- What it does: backs up a pallet fork from inside, where the lift lever's bearing plate stands on the fork's thin top.
- Datum: heel and floor, and sideways the fork's centreline.
- The fork is a channel, open below. The underside of its 6.35 mm top is 83.6 mm up, its walls end at 22 mm, and its outer wall's inner face is 73.6 mm out. It ends 100 mm ahead of the heel, against an upright cross plate.
- The bearing plate above is 19 mm thick, centred 49.5 mm out, and reaches from 9.5 to 100 mm ahead.
- The lever's pin pushes that plate forward with 56 kN, 122 mm up.
- A slot for the lever has removed the top from the centreline to 36 mm out. The lever's pins move inside, up to 33.5 mm out.
- 600 a year; all neighbours are of weldable steel.

The push acts 38 mm above the underside of the fork's top, so it tries to tip the bearing plate and bend a strip of 6.35 mm sheet beside a slot. The rib takes that moment straight down, by standing exactly under the plate and having its thickness, 19.05 mm.

It uses the fork's full inner depth of 61.6 mm. The push acts 69 mm above the rib's middle, and the rib shares that moment of 56 kN x 69 mm = 3.9 kN·m with the fork's top and outer wall. It is cut from S355. In that position it stays 6.5 mm clear of the lever's pins and leaves 14.6 mm to the fork's wall.

Full depth ends 60 mm behind the heel. From there the rib tapers to 14 mm at 200 mm, so the fork's stiffness changes gradually and no weld ends at a hard step.

It is a plain laser-cut polygon without holes, tumbled to break its edges, since it lies open from below.

CAD program (build123d, mm):

```python
"""Root rib. x = 0 is the heel and z = 0 the floor, but y = 0 is the rib's own middle, 49.5 mm out from the fork's centreline."""

from build123d import *

FORK_T = 6.35
LINK_T = 19.05
FORK_TOP = 90
FORK_LOW = 22
FORK_ROOT = 100
ROOT_RIB_REAR = -200
ROOT_RIB_KNEE = -60
ROOT_RIB_TIP = 14


def outline(points, radius=0):
    """A polygon, drawn anticlockwise, with all its corners rounded."""
    area = sum(a[0] * b[1] - a[1] * b[0] for a, b in zip(points, [*points[1:], points[0]]))
    with BuildSketch() as shape:
        Polygon(*(points if area > 0 else points[::-1]), align=None)
        if radius:
            fillet(shape.vertices(), radius)
    return shape.sketch


top = FORK_TOP - FORK_T
with BuildPart() as rib:  # under the bearing plate
    with BuildSketch(Plane.XZ):
        add(outline([(ROOT_RIB_REAR, top), (ROOT_RIB_REAR, top - ROOT_RIB_TIP), (ROOT_RIB_KNEE, FORK_LOW), (FORK_ROOT, FORK_LOW), (FORK_ROOT, top)]))
    extrude(amount=LINK_T / 2, both=True)

result = rib.part
```
